A vacuum nozzle is held on its spigot by this part alone, and must snap on and pull off by hand at roughly 10 N. Heights are from the nozzle's upper face: the nozzle has an 8.5 mm socket with an inner groove 9.14 mm across from −2.0 to −1.2, which two side slots open to the outside between −2.0 and −1.5; the 8.48 mm spigot has a groove with an 8.16 mm floor, reached by a 25° flank that rises from −2.02 to −1.68. The part goes in through the socket, stays in the nozzle through thousands of changes in dry air, and is needed 600 times a year.

An open ring can close to go in and open to let the spigot pass. I bend it from hard 301 wire and stress relieve it.

The section is 0.42 mm radially and 0.7 mm high. The height nearly fills the 0.8 mm groove and exceeds the 0.5 mm slots, so the ring cannot slip out sideways and stays centred.

Free, it measures 8.14 mm inside, so it catches the spigot by 0.17 mm a side and clears the groove's floor, which must become 8.04 mm, by 0.05. Its rounded lower edge rides on the 25° flank and draws the nozzle up.

The free outside is 8.98 mm. Closing to 8.5 uses π × 0.48 = 1.51 mm of the 1.6 mm gap. That bends the wire by 0.21 mm × (1/4.04 − 1/4.28 mm) = 0.29 %, or about 560 MPa on average. Twice that at the back, some 1,100 MPa, is still borne by hard spring wire.

Opening it by 0.17 mm a side stores ½ × 193,000 N/mm² × 0.0033 mm⁴ × (1/4.28 − 1/4.45 mm)² × 25.3 mm = 0.64 N mm, so it grips with about 7.5 N in all. With a dry friction of 0.3, the nozzle pulls off over the 25° flank at about 9 N and goes on over the spigot's 30° lead-in at about 12. A wire 0.3 mm thick with a catch of 0.11 mm would fit the grooves as they are, but it grips with only 2 N, and the nozzle pulls off at about 2.5 N instead of 10.

Opened over the spigot, the ring is 9.32 mm outside, too large for the nozzle's present groove. I therefore ask the nozzle's designer for a groove 9.38 mm across instead of 9.14. Of the spigot's designer I ask a groove floor of 8.04 mm instead of 8.16, with the 25° flank from −2.10 to −1.63 and the 30° lead-in starting at −2.13 instead of −2.05. The ring is drawn for these grooves and doesn't work without them. It can shift 0.20 mm sideways in the nozzle's groove and still overlaps the socket's edge by 0.04 mm.

CAD program (CadQuery, mm):

```python
"""Wide spring ring; its upper crest is at z = 0, which lies 1.2 below the nozzle's upper face."""

from math import pi
import cadquery as cq

WIDE_SOCKET = 8.5
WIRE, WIRE_GAP = 0.42, 1.6  # for the wide ring only: thick enough to hold with some 10 N, and a gap wide enough for it to close and pass the socket
WIRE_H = {WIDE_SOCKET: 0.7}  # the wide ring is taller than its windows, so its groove keeps it in and centred
WIRE_SINK = 0.18  # for the wide ring only: it catches the spigot by 0.17 a side


def ring_bend(socket):
    """A spring ring's mean radius, and the angle that its wire spans."""
    radius = socket / 2 - WIRE_SINK + WIRE / 2
    return radius, round(360 - WIRE_GAP / radius * 180 / pi)


socket = WIDE_SOCKET

radius, angle = ring_bend(socket)
ring = (
    cq.Workplane("XZ")
    .moveTo(radius, -WIRE_H[socket] / 2)
    .slot2D(WIRE_H[socket], WIRE, 90)
    .revolve(angle, (0, 0, 0), (0, 1, 0))
    .rotate((0, 0, 0), (0, 0, 1), 90 - angle / 2)
)

result = ring
```
